A drawer cabinet has framed ends, and this panel fills the frame. One pattern has to serve left and right, 3,000 a year in all. Sizes in mm from the lower front corner of the frame's opening.

- Opening 395 deep and 602 high, with grooves 11 wide and 12 deep on all four sides. The grooves start 7 behind the frame's outer face.
- The frame's rails are 25 thick; the panel's inner face lies flush with theirs.
- Two drawer-slide bearers, 27 thick and 45 high, run the full depth with their feet at heights 137.5 and 462.5. Their faces stand 20 inside the panel's inner face.
- Each bearer brings 275 N down, acting 243 ahead of the opening when the drawer is out.
- On the left end, a guide with a 1.5 thick flange is fixed by four 3.5 × 13 screws, 29 and 65 from the front, at heights 255 and 400.
- Heated rooms, dry in winter and damp in summer.

A panel held on four sides must not swell, so it is veneered plywood, sawn from the sheet and routed. At 18 mm thick it fills the frame from the groove's outer wall to the flush inner face.

The edges are rebated to a tongue 10.8 thick and 11.5 long, which leaves 0.2 mm of play in the groove's width and 0.5 mm at its bottom.

The bearers are 27 thick and stand in by only 20, so each sits in a housing 7 deep and 45.2 high. Its lower edge carries the drawer as a ledge, and 11 mm of plywood remains behind it. Even with the drawer's overhang, the pressure on the ledge stays under 1 MPa.

The four pilots for the guide are 2.5 across and 12 deep, so they don't reach the show face. Both ends are bored alike, and on the right one they stay empty.

The part in OpenSCAD (millimetres):

```openscad
// Base end panel. Outer face on x = 0; rebated all round and housed across on the inner face.
//
// y = 0 is the middle of the opening's depth and z = 0 its lower edge. Drawn as the left end, with the front toward -y;
// the right end is the same panel turned half round.

$fn = 96;
eps = 0.01;

SIDES = [-1, 1];
DEPTH = 490;
BASE_H = 835;
POST = 45;
REAR_POST = 50;
REAR_Y = DEPTH - REAR_POST;
GLIDE_H = 6;  // under the case, with the levelling glides screwed home
PLY = 18;
FIT = 0.2;  // play of a glued joint
RECESS = 7;  // of a panel behind its frame
GROOVE_W = PLY - RECESS;
TONGUE_L = 11.5;
TONGUE_T = GROOVE_W - FIT;
TOP_T = 40;
FOOT = GLIDE_H;
HEAD = BASE_H - TOP_T;
POST_L = HEAD - FOOT;
END_L = REAR_Y - POST;
SILL = 145;
END_RAILS = [SILL - GLIDE_H, 48];  // heights of the lower and the upper rail
PANEL_Z = FOOT + END_RAILS[0];
PANEL_H = POST_L - END_RAILS[0] - END_RAILS[1];
HOUSING_D = RECESS;  // housings for shelves and bearers
DRAWER_RAIL_H = 22;
OPENING = (HEAD - SILL) / 2 - DRAWER_RAIL_H;
SILLS = [SILL, SILL + OPENING + DRAWER_RAIL_H];  // lower, upper
PILOT = 2.5;
PAN_L = 13;
SLIDE_H = 45;
SLIDE_Z = 160;
HOUSINGS = [for (z = SILLS) z + SLIDE_Z - SLIDE_H / 2];
BOX_Z = 5;
GATE_Y = 92;
CLIP_Z = [220, 45];  // lower, upper; from the box's foot
GATE_Z = [for (i = [0, 1]) SILLS[i] + BOX_Z + CLIP_Z[i]];
GUIDE_HOLES = 36;
GUIDE_SCREWS = [for (z = [GATE_Z[0] + 30, GATE_Z[1] + 25], s = SIDES) [GATE_Y + s * GUIDE_HOLES / 2, z]];
GUIDE_PILOTS = [for (p = GUIDE_SCREWS) [p[0] - POST - END_L / 2, p[1] - PANEL_Z]];

module blank() {
    translate([0, -END_L / 2 - TONGUE_L, -TONGUE_L])
        cube([TONGUE_T, END_L + 2 * TONGUE_L, PANEL_H + 2 * TONGUE_L]);
    translate([0, -END_L / 2, 0])
        cube([PLY, END_L, PANEL_H]);
}

module housings() {
    for (z = HOUSINGS)
        translate([PLY - HOUSING_D, -END_L / 2 - eps, z - PANEL_Z])
            cube([HOUSING_D + eps, END_L + 2 * eps, SLIDE_H + FIT]);
}

// both ends are bored alike; the left one takes the guide
module guide_pilots() {
    for (p = GUIDE_PILOTS)
        translate([PLY - (PAN_L - 1), p[0], p[1]])
            rotate([0, 90, 0])
                cylinder(d = PILOT, h = PAN_L - 1 + eps);
}

difference() {
    blank();
    housings();
    guide_pilots();
}
```
